- Takes the drive off a small brushless motor. Datum: the motor's front face, on its axis.
- Motor shaft: 1.00 mm, knurled to 1.05 mm from z 1.1 to its end at z 2.8. A pilot of 3.98 mm reaches z 0.8.
- Mating wheel: module 0.3, 47 teeth, 20°, shift −0.55, 8.25 mm away, z 1.6 to 2.4.
- The motor is pushed up from below with this part on it, through a 4 mm bore, when the wheel is already in place.
- 10.5 mN·m stalled, 25,000 rpm free, in grease.
- 1,500 a year.

The wheel's 47 teeth at 8.25 mm leave 8 teeth for the pinion. Unshifted, so few would be undercut; a shift of +0.55 prevents that and leaves 0.49 mm of metal between the root and the 1 mm bore. The tips are topped to 3.24 mm, which passes the 4 mm bore.

The force is 10.5 / 1.2 = 8.8 N, so 42CrMo4 needs no further hardening. Left in that state, it lets the knurl cut its own seat as the pinion is pressed on, and no key is needed.

It is 1.6 mm long, from z 1.1 to 2.7, so it clears the pilot by 0.3 mm and covers the wheel with some to spare at each end. A 0.15 mm chamfer on the upper tips helps the teeth into mesh as the motor comes up.

The model, in FreeCAD:

```python
"""Motor pinion. Here z = 0 is its lower end, 1.1 mm above the motor's front face."""

import math
import FreeCAD as App
import Part
from FreeCAD import Vector

SMALL_LEAD_IN = 0.15
FINE = 0.3
PRESSURE_ANGLE = 20
MOTOR_SHIFT = 0.55
MOTOR_PINION = (FINE, 8, MOTOR_SHIFT)
THINNING, TOPPING = 0.015, 0.15  # off each tooth for backlash, mm; off a pinion's tips, modules
MOTOR_PINION_L = 1.6
MOTOR_SHAFT_D = 1


def turned(*profile):
    """A body of revolution about z, from (diameter, z) corners."""
    points = [Vector(d / 2, 0, z) for d, z in profile]
    face = Part.Face(Part.makePolygon(points + points[:1]))
    return face.revolve(Vector(0, 0, 0), Vector(0, 0, 1), 360)


def tip_diameter(gear):
    module, teeth, shift = gear
    return round(module * (teeth + 2 + 2 * shift - 2 * TOPPING * (shift > 0)), 2)


def flank(gear, thinning, out_to, steps=4):
    """(radius, half angle of the tooth) along an involute flank, from the root circle outward."""
    module, teeth, shift = gear
    angle, pitch = math.radians(PRESSURE_ANGLE), module * teeth / 2
    base, root = pitch * math.cos(angle), pitch - module * (1.25 - shift)
    involute = lambda a: math.tan(a) - a
    at_base = (module * (math.pi / 2 + 2 * shift * math.tan(angle)) - thinning) / (2 * pitch) + involute(angle)
    start = max(base, root)
    radii = [start + (out_to - start) * (k / steps) ** 1.5 for k in range(steps + 1)]
    points = [(r, at_base - involute(math.acos(min(1, base / r)))) for r in radii]
    return ([(root, at_base)] if root < base - 0.02 else []) + points


def tooth_gap(gear, thinning=THINNING):
    """The outline of the gap between two teeth, centred on +x."""
    teeth, outside = gear[1], tip_diameter(gear) / 2
    side = [Vector(r * math.cos(math.pi / teeth - half), r * math.sin(math.pi / teeth - half), 0)
            for r, half in flank(gear, thinning, outside + 0.02)]
    other = [Vector(p.x, -p.y, 0) for p in side]
    upper, lower = Part.BSplineCurve(), Part.BSplineCurve()
    upper.interpolate(side[-5:])
    lower.interpolate(other[-5:])
    outer = Part.makePolygon([side[-1], Vector(outside + 0.3, 0, 0), other[-1]])
    root = Part.makePolygon(other[-5::-1] + side[:-4])
    return Part.Face(Part.Wire([upper.toShape()] + outer.Edges + [lower.toShape()] + root.Edges))


def pinion(gear, length, blank):
    """Teeth hobbed along the whole length of a turned blank, with a tooth on +x."""
    teeth = gear[1]
    origin, axis = Vector(0, 0, 0), Vector(0, 0, 1)
    gap = tooth_gap(gear).extrude(Vector(0, 0, length))
    gaps = [gap.rotated(origin, axis, k * 360 / teeth) for k in range(teeth)]
    return turned(*blank).cut(gaps).rotated(origin, axis, 180 / teeth)


tip = tip_diameter(MOTOR_PINION)

result = pinion(MOTOR_PINION, MOTOR_PINION_L, [
    (MOTOR_SHAFT_D, 0),
    (tip, 0),
    (tip, MOTOR_PINION_L - SMALL_LEAD_IN),
    (tip - 2 * SMALL_LEAD_IN, MOTOR_PINION_L),
    (MOTOR_SHAFT_D, MOTOR_PINION_L),
])
Part.show(result)
```
